An O-ring on a hydraulic cartridge needs support against being squeezed out toward the nose. Measure from the front wall of its groove.

The groove is 3.7 mm wide with an 18.0 mm floor, and the O-ring has 1.8 mm cord. The cavity bore round it is 20.8 mm. The groove's front wall is the square end of an M20 x 1.5 thread, so it backs the support only out to 20 mm; beyond that lies the start of the cavity's own thread. Pressure from behind can reach 280 bar.

The support must go on by hand from the nose, over the 20 mm thread with a guard on it, and then close the gap all round. It sits in mineral oil at -20 to 80 °C. One per valve, 10,000 valves a year.

Going over the thread stretches an 18 mm ring by 11%, and it has to spring back. A hard TPU, about 55 Shore D, does that in one uncut piece, so there is no split for the O-ring to be pressed into. It is injection moulded.

The ring fills the space from the 18.0 mm floor to the 20.8 mm bore and leaves no gap for the rubber. It is 1.5 mm wide, which leaves 2.2 mm of the groove for the 1.8 mm cord to spread when squeezed.

The front outer edge has a 0.4 mm radius. That is exactly the part that stands beyond the 20 mm thread, where no flat wall backs it, so no sharp corner is left to be pushed into the cavity's thread. The rear face stays flat and square, to support the O-ring right out to the bore.

CAD program (FreeCAD, mm):

```python
"""Middle backup ring."""

import FreeCAD as App
import Part
from FreeCAD import Vector

BACKUP_W = 1.5
MOUNT_D = 20.0
MID_GLAND_D = 18.0
MID_BORE = 20.8

outer = Part.makeCylinder(MID_BORE / 2, BACKUP_W)
bottom_edges = [e for e in outer.Edges if abs(e.CenterOfMass.z) < 1e-6]
outer = outer.makeFillet((MID_BORE - MOUNT_D) / 2, bottom_edges)

backup = outer.cut(Part.makeCylinder(MID_GLAND_D / 2, BACKUP_W + 2, Vector(0, 0, -1)))

result = backup
Part.show(result)
```
